Behind an SC plug the 2.4 mm cord needs a guide that keeps a side pull from kinking the fibre, and that stays on by itself while the plug's outer sleeve slides over its front end. From the plug's front, the inner housing ends at 18.5 mm; a crimped sleeve 4.76 mm across runs from 19.7 to 24.7 mm, and a thinner clamped part, up to 4.19 mm across, ends at 28.7 mm. The sliding sleeve ends at 25.5 mm, moves back 2.0 mm, and has a round opening of 6.2 mm at 16.5 mm that widens to 6.36 mm at its end, while a rack door limits everything to 63 mm; 1,000,000 are needed a year.

The sliding sleeve decides the front end. I make the shank 5.7 mm across, because it swells to about 5.94 mm when stretched over the crimp, and that still leaves 0.13 mm a side in the 6.2 mm opening.

TPE lets the boot hold itself: its 4.46 mm seat is 0.3 mm under the crimped sleeve and closes again in front of that sleeve's edge.

Behind the plug the outside is 6.0 mm, then tapers from 35 mm to 3.7 mm at 56.5 mm, so stiffness falls off toward the free cord. Ten pairs of slots, 1.0 mm wide and 2.5 mm apart, run along almost all of this length. Successive pairs are turned by 90 degrees, which gives a bend in any direction, and each leaves two bridges 2.2 mm wide.

The bore shrinks to 2.6 mm at the end, close around the cord, and lets the moulding's core pin leave through the front.

The part in FreeCAD (millimetres):

```python
"""SC boot."""

import FreeCAD as App
import Part
from FreeCAD import Vector
from math import sqrt

EDGE = 0.2
SLOT_PITCH = 2.5
BOOT_GRIP = 0.3
BOOT_LEAD = 0.5
SC_L = 25.5
SC_INNER_TO = 18.5
SC_POST_D = 4.0
SC_CRIMP_STEP = 24.7
SC_TAIL_TO = 28.7
SC_CRIMP_D = 5.1
SC_CRIMP_BORE = 4.4
SC_BOOT_D, SC_BOOT_TAPER, SC_BOOT_END_D, SC_BOOT_TO = 6.0, 35, 3.7, 56.5
SC_SLOT_FROM, SC_SLOTS, SC_SLOT_W, SC_SLOT_WEB = 31.5, 10, 1.0, 2.2
SC_BOOT_BORE, SC_BOOT_THROAT = 2.6, 3.3
SC_BOOT_SHANK = 5.7  # it swells to 6 on the crimp, and still clears the sleeve


def crimped(d, bore, onto):
    """Outside diameter of a tube after its bore is closed down."""
    return sqrt(d * d - bore * bore + onto * onto)


def core(*outline):
    """A round solid that is closed at both ends."""
    outline = [(0, outline[0][1]), *outline, (0, outline[-1][1])]
    points = [Vector(d / 2, 0, z) for d, z in outline]
    profile = Part.Face(Part.makePolygon(points + points[:1]))
    return profile.revolve(Vector(0, 0, 0), Vector(0, 0, 1), 360)


def bending_slot(width, web):
    """A round-ended slot along X, on the +Y side of the web."""
    r = width / 2
    x = -2 * web
    inner, outer = web / 2 + r, 2.5 * web - r
    a, b = Vector(x, inner, -r), Vector(x, outer, -r)
    c, d = Vector(x, outer, r), Vector(x, inner, r)
    outline = [
        Part.LineSegment(a, b),
        Part.Arc(b, Vector(x, outer + r, 0), c),
        Part.LineSegment(c, d),
        Part.Arc(d, Vector(x, inner - r, 0), a),
    ]
    profile = Part.Face(Part.Wire([curve.toShape() for curve in outline]))
    return profile.extrude(Vector(4 * web, 0, 0))


def slotted_boot(body, room, first, count, width, web):
    """Pairs of bending slots, each pair a quarter turn from the one before."""
    slot = bending_slot(width, web)
    slots = []
    for k in range(count):
        for side in (0, 180):
            turned = slot.rotated(Vector(0, 0, 0), Vector(0, 0, 1), 90 * (k % 2) + side)
            slots.append(turned.translated(Vector(0, 0, first + k * SLOT_PITCH)))
    return body.cut(room).cut(slots).removeSplitter()


def sc_boot_room():
    """The boot closes again in front of the crimp sleeve, whose edge holds it."""
    seat = crimped(SC_CRIMP_D, SC_CRIMP_BORE, SC_POST_D) - BOOT_GRIP
    return core((seat + 2 * EDGE, SC_INNER_TO), (seat, SC_INNER_TO + BOOT_LEAD), (seat, SC_CRIMP_STEP + EDGE), (seat - EDGE, SC_TAIL_TO),
                (SC_BOOT_THROAT, SC_TAIL_TO + 1.5), (SC_BOOT_BORE, SC_BOOT_TO))


body = core((SC_BOOT_SHANK, SC_INNER_TO), (SC_BOOT_SHANK, SC_CRIMP_STEP), (SC_BOOT_D, SC_L + 0.5), (SC_BOOT_D, SC_BOOT_TAPER), (SC_BOOT_END_D, SC_BOOT_TO))

result = slotted_boot(body, sc_boot_room(), SC_SLOT_FROM, SC_SLOTS, SC_SLOT_W, SC_SLOT_WEB)
Part.show(result)
```
